We need the side wall of an arc chute: two per pole, six per three-pole breaker, 1.2 million a year. The pair carries eight steel plates, insulated from one another, and keeps a 10 kA arc off the moulded case for the milliseconds it lasts.

Heights are from the pocket's floor; lengths are from the plates' tab line, which stands 11 mm from the vent baffle and 10.2 mm from the pocket's other end. A ledge of the cover lies over part of the wall, 30.2 mm up. The pocket is 17.4 mm wide at the floor.

The plates are 0.91 mm thick and 14.8 mm wide, and reach 8.5 mm toward the baffle and 10 mm the other way. The lowest is centred 4.5 mm up, the rest follow at 3 mm pitch. Each has one tab on the line at one edge, and two tabs 5.5 mm either side of it at the other; every second plate is turned over. Tabs are 2.85 mm wide, project 1.24 mm, and get their ends spread to hold the stack together.

Vulcanised fibre insulates, stands a brief arc without melting, and gives off gas that helps to cool it. As a flat sheet with slots, the wall is cut in one stroke of a matched punch and die.

The sheet is 0.8 mm thick. That leaves 0.44 mm of each tab outside to be spread, and the two walls with their plates measure 16.4 mm in the 17.4 mm pocket, with room for the heads.

At 20.2 x 30 mm the wall covers the full length of the plates' edges, so they don't face the case directly. It has 0.2 mm of play under the cover.

There are twelve slots of 3.05 x 1.11 mm, 0.2 mm larger than the tabs each way, so that eight plates can be threaded together. Levels with one slot alternate with levels of two. Slots in one column therefore lie 6 mm apart, with 4.9 mm of fibre between them. The rows sit symmetrically about mid-height, so the same piece turned upside down serves as the opposite wall.

The model, in OpenSCAD:

```openscad
// Chute wall, drawn lying flat: y runs along its height.
// The origin is at mid-thickness on the plates' tab line, 15 mm above the pocket's floor.

$fn = 96;

THIN = 0.91;
FIBRE_T = 0.8;
CHUTE_L = 20.2;
CHUTE_H = 30;
CORNER_R = 1;
ARC_PLATES = 8;
ARC_PITCH = 3;
TAB_X = 5.5;
TAB_W = 2.85;
TAB_PLAY = 0.2;

function arc_level(i) = (i - (ARC_PLATES - 1) / 2) * ARC_PITCH;

module tab_slot() {
    square([TAB_W + TAB_PLAY, THIN + TAB_PLAY], center = true);
}

module wall() {
    linear_extrude(height = FIBRE_T, center = true)
        difference() {
            offset(r = CORNER_R)
                square([CHUTE_L - 2 * CORNER_R, CHUTE_H - 2 * CORNER_R], center = true);

            // Even plates have one tab in the middle, odd plates one on each side
            for (i = [0 : ARC_PLATES - 1])
                for (x = i % 2 == 0 ? [0] : [-TAB_X, TAB_X])
                    translate([x, arc_level(i)])
                        tab_slot();
        }
}

wall();
```
